A spraying helicopter carries a battery under its mast. This piece holds the battery and slides out rearward with it. Datum: under the battery's middle, y forward, z up.

- Battery: 68 wide, 338 long, 84 high, 3.9 kg, on a 3 mm pad, held by two 20 mm hook-and-loop straps.
- It slides on cross bars whose tops lie at z = 0, between side plates 80 apart.
- Guides 73.6 apart and 6 high stand at y = -152 and 188.
- A fixed bar crosses above, its underside at z = 18.3, from y = 178 to 188. It must hold the front end down.
- Sprung 5 mm pins enter from both sides at y = -178, z = 10, and reach in to x = ±33. They lock the slide.
- Landing load 6 g, or 230 N; allow the same along the slide.
- A gloved hand must be able to pull it out.
- 100 a year, outdoors.

The battery needs a floor, two sides and two stops, which one folded sheet gives. I laser-cut 1.2 mm 5052, bend it and anodise it. The edges are broken, because hands and straps touch them.

The channel is 73 wide outside, 0.3 clear of each guide, and leaves the battery 1.3 a side. Its 18 mm walls run forward to y = 188, so the fixed bar holds them down with 0.3 of play. End lips leave 1 mm at each end of the battery.

Holes of 5.2 in both walls take the pins. At 230 N each wall bears 115/(5 × 1.2) = 19 MPa.

The strap slots sit in the walls at z = 9. The straps therefore never lie under the floor, and they pass over the 6 mm guides as the sled comes out. The rear lip rises and folds back into a handle with a 42 x 20 finger slot. Four windows lighten the floor.

The part in build123d (millimetres):

```python
"""Belly sled. Pulls out to the rear with its pack. Its walls run in under a frame bar, and a sprung plunger in each side plate locks it."""

from build123d import *

X = Vector(1, 0, 0)
Z = Vector(0, 0, 1)
SIDES = (1, -1)  # right, left
FRAME_Z = 270
BAR = 10
BELLY_Z = FRAME_Z + BAR
CRADLE_T, CRADLE_W, CRADLE_H, CRADLE_LIP, CRADLE_SLOT = 1.2, 73, 18, 50, (9, 3)  # the packs' channels; CRADLE_SLOT: a strap's level and room
SLED_ENDS = (-185, 188)
SLED_PIN = (-171, 290)
SLED_HOLE = 5.2
SLED_HANDLE = (26, 32)
PACK = (68, 338, 84)
PACK_Y = (7, 355)
STRAP_Y = 65
STRAP_W = 20
PACK_ROOM = PACK[1] / 2 + 1


def at(origin, z=Z, x=None):
    """A place whose own z and x point the given ways."""
    return Location(Plane(origin=Vector(origin), z_dir=z, x_dir=x))


def outline(points, plane=Plane.XY, radius=0):
    """A closed outline on a plane, with its corners rounded."""
    twice_area = sum(a[0] * b[1] - a[1] * b[0] for a, b in zip(points, [*points[1:], points[0]]))
    with BuildSketch(plane) as sketch:
        Polygon(*(points if twice_area > 0 else points[::-1]), align=None)
        if radius:
            fillet(sketch.vertices(), radius)
    return sketch.sketch


def turned(points, mode=Mode.ADD):
    """Revolves a half section (radius, z) about z."""
    return revolve(outline(points, Plane.XZ), Axis.Z, mode=mode)


def sink(places, points):
    """Cuts a turned hollow (radius, z below the face) at each place."""
    with BuildPart() as tool:
        turned(points)
    with Locations(*places):
        add(tool.part, mode=Mode.SUBTRACT)


def bored(places, d, depth, edge=0):
    """Flat-bottomed or through holes, with a lead-in."""
    mouth = [(d / 2 + edge, 0), (d / 2, -edge)] if edge else [(d / 2, 0)]
    sink(places, [(0, 0), *mouth, (d / 2, -depth), (0, -depth)])


def bent(points, plane, thick, width):
    """A strip along a middle line on a plane, bent with an inner radius of its thickness."""
    with BuildLine(plane) as middle:
        FilletPolyline(*points, radius=1.5 * thick)
    path = middle.wire()
    sweep(Face.make_rect(width, thick, Plane(path @ 0, x_dir=plane.z_dir, z_dir=path % 0)), path)


CRADLE_WINDOWS, CRADLE_CORNER, CRADLE_RELIEF, SLED_GRIP = ((-108, -36, 36, 108), (36, 56)), 8, (2, 5), (42, 20)


def cradle(rear, front, handle=()):
    """A channel for a pack, with a lip at each end of it, and slots in its walls for the straps. Origin: under the pack's middle."""
    t, wall, lip = CRADLE_T / 2, (CRADLE_W - CRADLE_T) / 2, PACK_ROOM + CRADLE_T / 2
    bent([(-wall, CRADLE_H), (-wall, t), (wall, t), (wall, CRADLE_H)], Plane.XZ.offset(-(rear + front) / 2), CRADLE_T, front - rear)
    with Locations(*[(0, s * (PACK_ROOM - CRADLE_RELIEF[1] + 20), 0) for s in SIDES]):
        Box(CRADLE_LIP + 2 * CRADLE_RELIEF[0], 40, 4 * CRADLE_T, mode=Mode.SUBTRACT)
    back = [(-lip - handle[1], handle[0]), (-lip, handle[0])] if handle else [(-lip, CRADLE_H - 4)]
    bent([*back, (-lip, t), (lip, t), (lip, CRADLE_H - 4)], Plane.YZ, CRADLE_T, CRADLE_LIP)
    with BuildSketch() as windows:
        with Locations(*[(0, y) for y in CRADLE_WINDOWS[0]]):
            RectangleRounded(*CRADLE_WINDOWS[1], CRADLE_CORNER)
    extrude(windows.sketch, amount=CRADLE_T, mode=Mode.SUBTRACT)
    with BuildSketch(Plane.YZ) as slots:
        with Locations(*[(s * STRAP_Y, CRADLE_SLOT[0]) for s in SIDES]):
            SlotCenterToCenter(STRAP_W + 1, CRADLE_SLOT[1])
    extrude(slots.sketch, amount=CRADLE_W, both=True, mode=Mode.SUBTRACT)


with BuildPart() as sled:
    cradle(*SLED_ENDS, SLED_HANDLE)
    bored([at((CRADLE_W / 2, SLED_PIN[0] - PACK_Y[0], SLED_PIN[1] - BELLY_Z), X)], SLED_HOLE, CRADLE_W)
    with BuildSketch(Plane((0, -PACK_ROOM - SLED_HANDLE[1] / 2 - 1, 0))):
        SlotOverall(*SLED_GRIP)
    extrude(amount=2 * SLED_HANDLE[0], mode=Mode.SUBTRACT)

result = sled.part
```
